A bench-top plate handler keeps microplates in lift-off racks. This part is a rack's bottom: it carries the stack and seats the rack on a deck. Datum: its underside, below the stack's middle, x outward, in mm.

- Stack: 30 plates, 127.76 x 85.48, 0.3 kg each (88 N). The arm may press on it with another 200 N.
- Four corner profiles stand on top, with M4 screw ports at (71.7, ±34.4), (55.5, ±50.6), (-70.8, ±33.2) and (-54.3, ±49.7).
- Three flat points, 8 across, carry it at (-84, 0) and (84, ±44), 0.5 above the deck.
- Two pins at (-83, ±48) centre it. Their locating band is 11.9 across and lies 1.1 to 2.3 above the datum.
- Neighbouring racks leave 186 x 136, with 6 off the inner corners.
- It is wiped with 70% ethanol.
- 900 a year.

The floor must carry the stack and return to the same place each time the rack is set down. It is a flat piece with holes, so I laser-cut it from 6.35 mm 6061-T6 plate, 184 x 134 mm, which needs no tool.

Taken as a point load midway between supports 168 mm apart, 288 N gives 12.1 N m. The section, 134 x 6.35² / 6 = 900 mm³, then sees 13 MPa.

One pin enters a 12 mm round hole. The other enters a slot 1.5 mm longer in the direction of the pins' pitch, so an error in that pitch cannot jam the rack. Both leave only 0.1 mm across, which powder coating would fill, so they are machined after the laser and masked.

The eight M4 screws for the profiles come from below. They are countersunk flush, because the deck is only 0.5 mm away. The inner corners have a 12 mm radius and stay inside the room between neighbours. The outer edge has a notch 44 mm wide and 4 mm high in its underside. The laser only cuts right through, so the notch and the countersinks are milled from below, in the same clamping as the pin holes.

The model, in OpenSCAD:

```openscad
// Rack floor.

$fn = 96;

eps = 0.01;
SIDES = [-1, 1];

function polar(r, angle) = [r * cos(angle), r * sin(angle)];

CLEAR_M4 = 4.5;
NEST_L = 128.6;  // SBS nest, at the floor
NEST_W = 86.4;
FLOOR_L = 184;
FLOOR_W = 134;
FLOOR_T = 6.35;
FLOOR_NOTCH = [10, 44, 4];
POST_PORTS = [for (s = SIDES) polar(11.5, 45 + s * 95)];
GUIDE_PORTS = [[-10, 6.5], [6.5, -10]];
PIN_D = 12;
PIN_SLOT = 1.5;
PIN_SPOTS = [for (s = SIDES) [-83, s * 48]];

module post_feet() {
    for (s = SIDES)
        translate([NEST_L / 2, s * NEST_W / 2])
            rotate(45 * s - 45)
                children();
}

module drill(d) {
    translate([0, 0, -eps])
        cylinder(d = d, h = FLOOR_T + 2 * eps);
}

// Screw hole with a 90 degree countersink in the underside
module countersink(m, clear) {
    r = clear / 2;
    head = 1.12 * m;
    rotate_extrude()
        polygon([
            [0, -eps],
            [head + eps, -eps],
            [r, head - r],
            [r, FLOOR_T + eps],
            [0, FLOOR_T + eps]
        ]);
}

module plan() {
    hull()
        for (s = SIDES) {
            translate([FLOOR_L / 2 - 24, s * (FLOOR_W / 2 - 24)])
                circle(r = 24);
            translate([-FLOOR_L / 2 + 12, s * (FLOOR_W / 2 - 12)])
                circle(r = 12);
        }
}

module notch() {
    translate([FLOOR_L / 2, 0, -eps])
        linear_extrude(FLOOR_NOTCH[2] + eps)
            offset(r = 4)
                square([2 * FLOOR_NOTCH[0] - 8, FLOOR_NOTCH[1] - 8], center = true);
}

module floor_plate() {
    difference() {
        linear_extrude(FLOOR_T)
            plan();

        notch();

        translate(PIN_SPOTS[0])
            drill(PIN_D);

        // the slot takes up the pins' pitch
        translate(PIN_SPOTS[1])
            hull()
                for (s = SIDES)
                    translate([0, s * PIN_SLOT / 2])
                        drill(PIN_D);

        post_feet()
            for (p = POST_PORTS)
                translate(p)
                    countersink(4, CLEAR_M4);

        rotate(180)
            post_feet()
                for (p = GUIDE_PORTS)
                    translate(p)
                        countersink(4, CLEAR_M4);
    }
}

floor_plate();
```
